Two video antennas at the tail of a small quadcopter need a holder that survives being landed on. They have 3 mm stems and small plugs that must be threaded through. Take the craft's middle plane as x = 0, midway between the rotors as y = 0 and the deck's top as z = 0.

The antennas leave at (±19.8, -37.2, 19.1), pointing 27 degrees out from straight back and 25 degrees up. The deck is 1.6 thick, with M2 clearance holes at (±5, -30.7). The video unit's rear face is at y -21.2; keep y -27.2 to -21.2 free for its plugs, up to z 12. A round boss of the cover, about 5 across, comes down at (0, -34.7). The cover's hoods leave 17 mm of height over the antennas' inner ends.

In a 20 g landing the two antennas together pull with 1.6 N. Make 3,000 a year.

The pull of the antennas is small; being bent flat in a crash is the real duty. A rigid holder could snap or cut the stem, so this is soft TPU, moulded in one piece.

Two legs lean outward from a 5 mm high bridge, and each carries a tube 14.5 mm long on the antenna's line. The bore is 3.4 mm, narrowing to a 2.8 mm throat near the inner end. The throat stretches over the plug and then grips the 3 mm stem. The tube narrows at its inner end, where the hood covers it.

The bridge's front edge stops at y -27.2, and the legs and the undersides of the tubes' inner ends are cut back too, which leaves the plugs their 6 mm. Its rear edge bends round the cover's boss.

Two nuts sit in hexagon pockets 3.2 mm above the deck, cut at the nut's own 4 mm so that the soft walls hold them while the screws are driven from below. The mould opens fore and aft; slides form the bores and the pockets.

The model, in CadQuery:

```python
"""Antenna mount. The origin lies on the middle plane, on top of the deck."""

import math
import cadquery as cq

FRAME_HOLE = 2.2  # clearance for the M2 screws
NUT_AF = 4
BOSS_Y = -34.7  # middle of the cover's round boss
VIDEO_L, VIDEO_W, VIDEO_H = 44, 38, 14.5  # HD video unit
VIDEO_Y = 0.8  # its middle
PLUG_L, PLUG_Z = 6, 12  # room behind the unit for its two MMCX elbow plugs
TUBE_TIP, TUBE_OUT, TUBE_UP = (19.8, -37.2, 19.1), 27, 25
TUBE_L, TUBE_BORE, TUBE_CHAMFER = 14.5, 3.4, 0.2
TUBE = [(TUBE_CHAMFER, 5.9), (5.5, 7), (10.5, 7.3), (TUBE_L, 6.4)]  # distance from the tip, diameter; it narrows under the hood
THROAT_D, THROAT_AT, THROAT_LEAD = 2.8, 12.5, 1  # stretches over the plug and grips a stem of 3 or more
PLUG_Y = VIDEO_Y - VIDEO_L / 2 - PLUG_L
PLUG_ROOM = [(PLUG_Y, -1, 0), (PLUG_Y + PLUG_L, -1, 0), (PLUG_Y + PLUG_L, VIDEO_H, 0), (PLUG_Y, PLUG_Z, 1)]
BRIDGE = [(0, BOSS_Y + 4.6, 2.8), (3.6, -34.9, 0.5), (6.3, -34.9, 1), (8.2, -31, 2), (7, PLUG_Y, 0)]
BRIDGE_H = 5
SADDLE_W, SADDLE_Z, SADDLE_R = 3.6, 2, 1  # it is thinned between the nuts
NUT_Z = 3.2  # floor of the nut pockets
MOUNT_X, MOUNT_Y = 5, -30.7
MOUNT_SCREWS = [(-MOUNT_X, MOUNT_Y), (MOUNT_X, MOUNT_Y)]
LEG = [(0, 7, -30.3, 6.6, 5.3), (4, 8.9, -29.9, 7, 5), (8, 11.3, -28.9, 6.8, 4.9),
       (11.5, 14.1, -28.8, 6.8, 5), (14.5, 16.2, -30.3, 8.6, 4)]
LEG_R, LEG_BLEND = 1.3, 2.5
REACH = 70


def both_sides(half):
    """A whole outline from one half; corners on x = 0 are shared."""
    return half + [(-x, y, r) for x, y, r in reversed(half) if x]


def outline(corners):
    """A face bounded by lines, anticlockwise through the corners."""
    points = [(x, y) for x, y, _ in corners]
    sketch = cq.Sketch().polygon(points + points[:1])
    for x, y, r in corners:
        if r:
            sketch = sketch.reset().vertices(cq.selectors.NearestToPointSelector((x, y, 0))).fillet(r)
    return sketch.reset()


def tube_plane():
    """The tip of the right antenna tube, facing out."""
    out, up = math.radians(TUBE_OUT), math.radians(TUBE_UP)
    normal = cq.Vector(math.sin(out) * math.cos(up), -math.cos(out) * math.cos(up), math.sin(up))
    return cq.Plane(cq.Vector(*TUBE_TIP), normal=normal)


def tube_section():
    """A workplane through the right tube's axis; y runs inward from the tip."""
    tip = tube_plane()
    return cq.Workplane(cq.Plane(tip.origin, tip.xDir, tip.yDir))


def tube_bore(run_out=1):
    """The room for the antenna in the right tube."""
    mouth = TUBE_BORE / 2 + TUBE_CHAMFER
    return (
        tube_section()
        .polyline([(0, -run_out), (mouth, -run_out), (mouth, 0), (TUBE_BORE / 2, TUBE_CHAMFER),
                   (TUBE_BORE / 2, THROAT_AT - THROAT_LEAD), (THROAT_D / 2, THROAT_AT),
                   (THROAT_D / 2, TUBE_L + 1), (0, TUBE_L + 1)])
        .close()
        .revolve(360, (0, 0, 0), (0, -1, 0))
    )


def nut_pockets(run_out=1):
    """The room for both nuts and their screws in the antenna mount. The soft pockets are drawn at the nuts' size."""
    # local x runs along y, so that the nuts have a corner on y
    nuts = (
        cq.Workplane(cq.Plane((0, 0, NUT_Z), (0, 1, 0), (0, 0, 1)))
        .pushPoints([(y, -x) for x, y in MOUNT_SCREWS])
        .polygon(6, NUT_AF / math.cos(math.radians(30)))
        .extrude(BRIDGE_H - NUT_Z + run_out)
    )
    screws = cq.Workplane("XY").pushPoints(MOUNT_SCREWS).circle(FRAME_HOLE / 2).extrude(NUT_Z)
    return nuts.union(screws)


def leg_section(z, x, y, length, thick):
    """The rounded outline of the right leg at one height."""
    face = cq.Sketch().rect(thick, length).vertices().fillet(LEG_R).reset().faces().val()
    return face.outerWire().moved(cq.Location(cq.Vector(x, y, z), cq.Vector(0, 0, 1), TUBE_OUT))


def seams(body, first, second):
    """The edges where a face of the first type meets a face of the second."""
    ours = body.faces().filter(lambda f: f.geomType() == first).edges().vals()
    theirs = body.faces().filter(lambda f: f.geomType() == second).edges().vals()
    return body.edges().filter(
        lambda e: any(e.isSame(a) for a in ours) and any(e.isSame(b) for b in theirs)
    )


def mount_body():
    """The antenna mount without its holes."""
    leg = cq.Workplane(obj=cq.Solid.makeLoft([leg_section(*section) for section in LEG]))
    tube = (
        tube_section()
        .spline([(d / 2, along) for along, d in TUBE])
        .lineTo(0, TUBE_L)
        .lineTo(0, 0)
        .lineTo(TUBE[0][1] / 2 - TUBE_CHAMFER, 0)
        .close()
        .revolve(360, (0, 0, 0), (0, -1, 0))
    )
    side = seams(leg.union(tube), "BSPLINE", "REVOLUTION").fillet(LEG_BLEND)
    side = side.cut(cq.Workplane("YZ").placeSketch(outline(PLUG_ROOM)).extrude(VIDEO_W))

    bridge = cq.Workplane("XY").placeSketch(outline(both_sides(BRIDGE))).extrude(BRIDGE_H)
    saddle = (
        cq.Workplane("XZ")
        .center(0, SADDLE_Z + BRIDGE_H)
        .rect(SADDLE_W, 2 * BRIDGE_H)
        .extrude(REACH)
        .edges("|Y")
        .fillet(SADDLE_R)
    )
    return bridge.union(side).union(side.mirror("YZ")).cut(saddle)


bore = tube_bore()
result = mount_body().cut(bore).cut(bore.mirror("YZ")).cut(nut_pockets(BRIDGE_H))
```
